A face-to-face pair of angular contact bearings sits in a 26 mm bore, flush with the face of an aluminium block, the drive block. We need the part that keeps their outer rings in place. A shim behind them is picked so that this part, seated on the face, just nips them.

Take the bore's axis and the block's face as datum. The inner rings are 15.1 mm across, and a 14 mm collar turns with them and stands out of the bore at up to 1,500 rpm. The block has four M3 threads on a rectangle 30 wide by 21 high about the axis.

Around it there are channel walls 23 mm to each side, a floor 24.5 below, a buffer whose lower edge is 16 above, and a rail that begins 10 mm in front of the face.

The screw pulls outward with 800 N at peak. It runs indoors with some grease about. Make 1,000 a year.

The plate must press only on the outer rings and leave everything that turns free. A 21 mm hole does both: it overlaps the 26 mm ring by 2.5 mm all round and clears the 14 mm collar by 3.5 mm.

It is a flat part with no fits, so it is laser cut from S235 sheet and zinc plated.

Each screw takes 200 N of the peak. The plate is weakest above and below the hole, where two strips of (30 − 21) / 2 = 4.5 mm are left. To each side of them two screws hold 400 N at 15 mm from the middle, and the ring, which touches at a radius of about 11.8 mm, pushes with 400 N at 2 × 11.8 / π = 7.5 mm on average, a lever of 7.5 mm. Sheet of 3.04 mm sees 400 × 7.5 / (9 × 3.04² / 6) = 216 MPa. S235 yields at 235 MPa, so only 8% is in hand. The sum takes the screws as mere supports; their heads also clamp the plate flat, which lowers the stress, so 3.04 mm will do for this peak, but not for a higher one.

The outline is 40 × 30 mm with 4 mm corners. That leaves 1 mm under the buffer, and with M3 heads the stack is about 6 mm high, short of the rail.

The model, in CadQuery:

```python
"""Bearing plate. Seats on the drive block, and clamps the outer rings of the face-to-face pair against the shim."""

import cadquery as cq

CLEAR = {2: 2.4, 3: 3.4, 4: 4.5}
THROAT_D = 21
PLATE_W, PLATE_H, PLATE_T, PLATE_R, PLATE_DX, PLATE_DZ = 40, 30, 3.04, 4, 30, 21
PLATE_HOLES = [(i * PLATE_DX / 2, j * PLATE_DZ / 2) for i in (-1, 1) for j in (-1, 1)]

plate = (
    cq.Workplane("XY")
    .rect(PLATE_W, PLATE_H)
    .extrude(PLATE_T)
    .edges("|Z")
    .fillet(PLATE_R)
    .faces(">Z")
    .workplane(origin=(0, 0, PLATE_T))
    .hole(THROAT_D)
    .pushPoints(PLATE_HOLES)
    .hole(CLEAR[3])
)

result = plate
```
